- Closes the top of a robot's torso round the neck, and covers the upper edge of two removable chest shells.
- Datum: the top ends of three fixed posts, on the neck's axis.
- Posts: M4 threads on a 64 mm circle at 15, 165 and 270 degrees.
- A 32 mm spindle turns on the axis. A pin on it sweeps a radius of 33 mm, up to 12 mm below the datum.
- A neck cover, 78 mm across with a 3 mm floor, stands on top and shares the posts' screws, M4 x 16.
- Chest surface, as depth below datum / half width / front / rear: 39/136/84/82, 25/121/70/69, 15/102/59/58 mm. The shells end at 15 mm below.
- The shells vary, and need 1.2 mm of room. They slide out downward and away.
- No load but a hand resting on it. 50 a year.

The collar follows a doubly curved chest, so it is printed in PA12 and painted; at 50 a year a mould would not pay.

It hangs on the three posts and not on the chest, so both shells can leave without disturbing the neck. Its underside follows the chest surface at 1.2 mm, the room they need, and the skirt that laps them is 2 mm thick.

In the middle the top is 5 mm thick where it sits on the posts. With the neck cover's 3 mm floor, the shared M4 x 16 screws still have 8 mm of thread in each post. A 44 mm hole leaves 6 mm round the spindle, and the hollow underside clears the sweeping pin.

From above the outline is an ellipse, 200 x 164 mm. It reaches 23 mm or more past the shells' top edge at front and back. At the sides it ends 2 mm inside the edge's outer corner, but still covers the opening.

CAD program (CadQuery, mm):

```python
"""Collar. z is the height above the floor: the posts' top ends, the brief's datum, lie at z = 1237. The front is toward -y."""

import math
import cadquery as cq

CHEST = ((815, 113, 95, 95, 2.5, 0, 0), (905, 136, 105, 103, 2.6, 0, 0), (985, 151, 113, 108, 2.7, 0, 0), (1070, 158, 117, 110, 2.8, 0, 0),
         (1130, 157, 114, 108, 2.8, 0, 0), (1170, 150, 103, 99, 2.7, 0, 0), (1198, 136, 84, 82, 2.5, 0, 0), (1212, 121, 70, 69, 2.3, 0, 0),
         (1222, 102, 59, 58, 2.2, 0, 0), (1232, 76, 49, 48, 2.1, 0, 0), (1241, 47, 41, 41, 2, 0, 0))
CHEST_PLAY = 1.2
CLEAR = {2: 2.4, 2.5: 2.9, 3: 3.4, 4: 4.5, 5: 5.5, 6: 6.6, 8: 9}
BEAM_Z = 1182
NECK_HOUSING = dict(bearing="6805", body=45, length=30, shoulder=33, pcd=64, bolts=(15, 165, 270))
FLANGE_T = 5
NECK_POST_L = 50
SPINDLE_D = 32
COLLAR = (100, 82)
COLLAR_Z = 1196
COLLAR_TOP = 1242


def bends_of(rows):
    """Second derivatives of the natural spline through the rows."""
    steps, bends = [b[0] - a[0] for a, b in zip(rows, rows[1:])], [[0] * 7 for _ in rows]
    for _ in range(30):
        for k, (h, g) in enumerate(zip(steps, steps[1:]), 1):
            bends[k] = [(6 * ((c - b) / g - (b - a) / h) - h * p - g * q) / (2 * (h + g)) for a, b, c, p, q in zip(*rows[k - 1:k + 2], bends[k - 1], bends[k + 1])]
    return bends


CHEST_BENDS = bends_of(CHEST)


def outer_point(z, turn):
    """The chest's skin at height z, turn degrees round from +x."""
    k = min(max(sum(r[0] <= z for r in CHEST) - 1, 0), len(CHEST) - 2)
    h = CHEST[k + 1][0] - CHEST[k][0]
    t = (z - CHEST[k][0]) / h
    cube = lambda f: max(f, 0) ** 3 - f if f <= 1 else 2 * (f - 1)
    _, wide, front, back, n, taper, middle = (a + t * (b - a) + h * h / 6 * (cube(1 - t) * p + cube(t) * q) for a, b, p, q in zip(*CHEST[k:k + 2], *CHEST_BENDS[k:k + 2]))
    c, s = math.cos(math.radians(turn)), math.sin(math.radians(turn))
    r = (abs(c) ** n + abs(s) ** n) ** (-1 / n)
    return cq.Vector(middle + wide * r * c * (1 - taper * r * s), (back if s > 0 else front) * r * s, z)


def on_skin(z, turn, inset):
    """The point at height z that lies inset under the skin."""
    source = z
    for _ in range(6):
        p = outer_point(source, turn)
        along = outer_point(source, turn + 0.05) - outer_point(source, turn - 0.05)
        normal = along.cross(outer_point(source + 0.05, turn) - p).normalized()
        source = z + inset * normal.z
    p = p - normal * inset
    return cq.Vector(p.x, p.y, z)


def skin(z0, z1, inset):
    """The solid inside the skin between two heights, lofted through sections at even steps along its flank."""
    heights = [z0 + (z1 - z0) * k / 200 for k in range(201)]
    flank = [on_skin(z, -60, inset) for z in heights]
    run = [0]
    for a, b in zip(flank, flank[1:]):
        run.append(run[-1] + (b - a).Length)
    count = min(max(round(run[-1] / 16), 4), 30)
    levels = [min(zip(run, heights), key=lambda e: abs(e[0] - run[-1] * k / count))[1] for k in range(count + 1)]
    sections = []
    for z in levels:
        points = [on_skin(z, 37.5 + 7.5 * k, inset) for k in range(48)]
        edge = cq.Edge.makeSpline(points, periodic=True, parameters=list(range(49)))
        sections.append(cq.Wire.assembleEdges([edge]))
    return cq.Solid.makeLoft(sections)


def around(pcd, turns):
    return [(pcd / 2 * math.cos(math.radians(t)), pcd / 2 * math.sin(math.radians(t))) for t in turns]


NECK_POSTS = around(NECK_HOUSING["pcd"], NECK_HOUSING["bolts"])
NECK_TOP = BEAM_Z + FLANGE_T
COLLAR_SEAT = NECK_TOP + NECK_POST_L


def make_collar():
    outline = (
        cq.Workplane("XY", origin=(0, 0, COLLAR_Z - 1))
        .ellipse(*COLLAR)
        .circle(SPINDLE_D / 2 + 6)
        .pushPoints(NECK_POSTS)
        .circle(CLEAR[4] / 2)
        .extrude(60)
    )
    return (
        cq.Workplane(obj=skin(COLLAR_Z, COLLAR_TOP, -CHEST_PLAY - 2))
        .cut(cq.Workplane(obj=skin(COLLAR_Z - 1, COLLAR_SEAT, -CHEST_PLAY)))
        .intersect(outline)
    )


result = make_collar()
```
